We need a side wall for the belt guards on a machine's cam heads, three a machine, thirty a year. It is welded round the back of a flat 1.5 mm sheet face that stands 45 mm off the head's side plate, or 44 mm at one encoder.

Measure from the large pulley's axis. One guard covers a motor drive: flanges of 35 mm radius at the origin and 18 mm radius at 134 mm. That motor slides up to 3 mm either way to tension its belt. Its mounting plate, on an 8 mm bracket, stands 16 mm off the side plate, and the belt runs between 20 and 35 mm off it. Four hexagon posts, 8 mm across flats, carry this guard's face; they stand 47 mm from the axis, at 59 and 77 degrees to either side of the line to the motor. The other two guards cover encoder drives, with 18 mm flanges at both ends, 135 mm apart, and belts 25 to 36 mm off the plate. A 1.5 mm sheet on the side plate closes the back of each. One part should serve all three. Nothing loads it but a knock from a hand.

The motor drive is the largest of the three, so it sets the outline: outside radii of 38 and 23 mm on 134 mm centres, joined by tangents. With a 1 mm wall, the large flange has 2 mm of air and the small one 4 mm. Sliding the motor by 3 mm still leaves 1 mm. The encoder drives fit inside the same shape. Outside, the nearest posts clear the band by only 0.1 mm if a corner points at it, so beside them it is welded from the inside.

It is a strip of DC01 steel, 41 mm wide and about 458 mm long, laser-cut and rolled at its two ends. At 1 mm it rolls easily to the 23 mm end, and the welded face holds it in shape.

The width of 41 mm reaches from the face to 4 mm off the side plate. Over an encoder guard's back sheet that leaves 2.5 mm, or 1.5 mm at the 44 mm face. A plain 28 mm band would cover the belt's full width and clear the motor's plate, but it wouldn't keep fingers out: away from that plate, 17 mm would stay open, with the motor's belt only 3 mm inside the edge.

The motor guard's own band is cut back where the motor's mount lies behind it: to 28 mm over the plate and to 36 mm over the bare bracket, 1 mm clear of each. Beside the plate's edge, 4 mm stays open with the motor in the middle of its slide, where its 420 mm belt is tight; at the slide's far end it would be 7 mm. One part doesn't serve all three: ten bands a year are cut back and twenty stay whole, as the same cut would let fingers into the encoder guards. The program draws the motor guard's band, and the whole one with FOR_MOTOR set to False.

Above the bracket, beyond the side plate's end, a corner of 30 by 12 mm is open from behind. A tab on the band would catch the belt whenever the guard goes on or off. So the motor bracket's designer is asked for a 1.5 mm sheet, 32 mm long, screwed to the bracket's back against the side plate's end and standing 14 mm above the bracket. The motor guard isn't safe without it.
 The weld seam lies in the middle of a straight side, away from the rolled bends.

The part in build123d (millimetres):

```python
"""Guard band. The large pulley's axis is z, and the small pulley lies toward +x.
z = 0 is the back of the sheet face; the side plate lies toward -z."""

import math
from build123d import *

MOTOR_AT = (-129.1, -36)
BELT_CENTRES = math.hypot(*MOTOR_AT)
GUARD_R = (38, 23)
GUARD_H = 41
FOR_MOTOR = True  # False leaves the band whole, for the encoder guards
# Where the motor's mount lies behind the band: from and to along x and y, and the width that is left. +y is the upper side.
MOTOR_CUTS = [((82, 160), (-1, 40), 28), ((84, 160), (-40, 1), 28), ((56, 90), (-40, 0), 36)]  # plate, plate, bare bracket


def polar(r, degrees):
    return r * math.cos(math.radians(degrees)), r * math.sin(math.radians(degrees))


def teardrop(r0, r1, length):
    """Two circles, at the origin and further along x, with their tangents."""
    a = math.degrees(math.acos((r0 - r1) / length))
    p, q, s, t = Vector(polar(r0, a)), Vector(polar(r0, -a)), Vector(polar(r1, -a)) + (length, 0), Vector(polar(r1, a)) + (length, 0)
    return Face(Wire([Edge.make_three_point_arc(p, (-r0, 0), q), Edge.make_line(q, s), Edge.make_three_point_arc(s, (length + r1, 0), t), Edge.make_line(t, p)]))


with BuildPart() as band:
    with BuildSketch():
        add(teardrop(*GUARD_R, BELT_CENTRES))
        add(teardrop(GUARD_R[0] - 1, GUARD_R[1] - 1, BELT_CENTRES), mode=Mode.SUBTRACT)
        with Locations(Rot(0, 0, -math.degrees(math.asin((GUARD_R[0] - GUARD_R[1]) / BELT_CENTRES))) * Pos(BELT_CENTRES / 2, GUARD_R[0])):
            Rectangle(0.3, 5, mode=Mode.SUBTRACT)  # the seam
    extrude(amount=-GUARD_H)
    if FOR_MOTOR:
        for (start, end), (low, high), left in MOTOR_CUTS:
            with Locations(((start + end) / 2, (low + high) / 2, -(GUARD_H + 1 + left) / 2)):
                Box(end - start, high - low, GUARD_H + 1 - left, mode=Mode.SUBTRACT)

result = band.part
```
